A magnetic encoder reads the steering angle of a floor scrubber from a magnet on top of the steering shaft, and this bracket holds it there. From the steering axis and the top of the frame plate, the magnet's face is at a height of 50 and the encoder, 20 high, must hang 2 above it by two M4 screws 15 ahead of and behind the axis; the plate offers M5 threads 78 and 98 ahead. A fixed hub of radius 45 rises to 32 round the shaft, and M10 bolt heads, 18.5 over their corners, stand 48.5 ahead and 28 to either side; the encoder weighs 45 g, the machine shakes on tiled floors, and 400 are needed a year.

The load is next to nothing; what counts is that the encoder stays over the magnet. A strip of S235, 3 thick, with two bends does this. It is laser-cut, folded and zinc-plated.

The foot takes both M5 screws in line. The riser stands 56 ahead of the axis, 11 clear of the hub. From there an arm runs back over the shaft to 26 behind the axis, past the second encoder screw. Its underside lies at 50 + 2 + 20 = 72.

The width of 32 is set by the bolt heads. Their inner corners come to within 18.8 of the centre line, so the strip, 16 to each side, passes between them with 2.8 to spare. The screw holes are 5.5 and 4.5, which leaves half a millimetre to centre the encoder. A 10 mm hole lies over the axis.

CAD program (build123d, mm):

```python
"""Encoder bracket: x ahead from the steering axis, y to its left, z up from the floor; the top of the frame plate is at z = 358."""

import math
from build123d import *

UP = (0, 0, 1)
AHEAD = (1, 0, 0)
LEFT = (0, 1, 0)
SIDES = (-1, 1)  # behind the axis, ahead of it
CLEAR = {3: 3.4, 4: 4.5, 5: 5.5, 6: 6.6, 8: 9, 10: 11}
SILL_Z = 344
STEER_X = 850
FRAME_T = 6
PAN_Z = SILL_Z + FRAME_T
DOUBLER_T = 8
DOUBLER_Z = PAN_Z + DOUBLER_T
ENCODER_Z = 430
ENCODER_FOOT_X = (928, 948)


def at(x, y, z, way=UP, x_dir=None):
    """A place whose own z points that way."""
    return Plane((x, y, z), x_dir=x_dir or (LEFT if abs(Vector(way).normalized().X) > 0.99999 else (Vector(AHEAD) - Vector(way).normalized() * Vector(way).normalized().X)), z_dir=way).location


def spots(points, level, way=UP):
    """Places on a face that looks along an axis; the points are its other two coordinates."""
    k = [abs(v) for v in way].index(1)
    return [at(*p[:k], level, *p[k:], way) for p in points]


def outline(corners, inset=0.0):
    """A face through corners (u, v) or (u, v, radius); inset moves every side inward."""
    rows = [(Vector(c[0], c[1]), c[2] if len(c) > 2 else 0) for c in corners]
    if sum(a[0].cross(b[0]).Z for a, b in zip(rows, rows[1:] + rows[:1])) < 0:
        rows.reverse()
    turns = []
    for (before, _), (p, r), (after, _) in zip(rows[-1:] + rows[:-1], rows, rows[1:] + rows[:1]):
        a, b = (p - before).normalized(), (after - p).normalized()
        turn = math.atan2(a.cross(b).Z, a.dot(b))
        p += (Vector(-a.Y, a.X) + Vector(-b.Y, b.X)) * (inset / (1 + a.dot(b)))
        r = max(r - inset * math.copysign(1, turn), 0) if r else 0
        run = r * math.tan(abs(turn) / 2)
        turns.append((p - a * run, a, p + b * run))
    edges = []
    for (start, way, end), (following, _, _) in zip(turns, turns[1:] + turns[:1]):
        if (end - start).length > 1e-6:
            edges.append(Edge.make_tangent_arc(start, way, end))
        if (following - end).length > 1e-6:
            edges.append(Edge.make_line(end, following))
    return Face(Wire(edges))


def folded(path, t, r=0):
    """The corners of a bent strip: one face runs along the path, the other lies t to its left; r is the inside radius."""
    points, near, far = [Vector(p[0], p[1]) for p in path], [], []
    for k, p in enumerate(points):
        a = (p - points[k - 1] if k else points[1] - p).normalized()
        b = (points[k + 1] - p).normalized() if k + 1 < len(points) else a
        q = p + (Vector(-a.Y, a.X) + Vector(-b.Y, b.X)) * (t / (1 + a.dot(b)))
        inside, toward = path[k][2] if len(path[k]) > 2 else r, a.cross(b).Z * t
        near.append((p.X, p.Y, (inside + abs(t) * (toward > 0)) * (abs(toward) > 1e-9)))
        far.append((q.X, q.Y, (inside + abs(t) * (toward < 0)) * (abs(toward) > 1e-9)))
    return near + far[::-1]


def across(corners, inset=0.0, y0=-500, y1=500):
    """A side outline (x, z) drawn out from y0 to y1."""
    return Solid.extrude(Plane.XZ.offset(-y0) * outline(corners, inset), (0, y1 - y0, 0))


def rod(d, start, end):
    start, end = Vector(start), Vector(end)
    return Solid.make_cylinder(d / 2, (end - start).length, Plane(start, z_dir=end - start))


def drill(places, d, depth, lead=0.5):
    """Plain holes, from each place down its own z."""
    add([p * rod(d, (0, 0, lead), (0, 0, -depth)) for p in places], mode=Mode.SUBTRACT)


foot, riser = ENCODER_FOOT_X[1] + 10 - STEER_X, ENCODER_FOOT_X[0] - 22 - STEER_X
with BuildPart() as part:
    add(across(folded([(foot, DOUBLER_Z), (riser, DOUBLER_Z), (riser, ENCODER_Z), (-26, ENCODER_Z)], -3, 3), 0, -16, 16))
    drill(spots([(x - STEER_X, 0) for x in ENCODER_FOOT_X], DOUBLER_Z + 3), CLEAR[5], 3)
    drill(spots([(s * 15, 0) for s in SIDES], ENCODER_Z + 3), CLEAR[4], 3)
    drill([at(0, 0, ENCODER_Z + 3)], 10, 3)

result = part.part
```
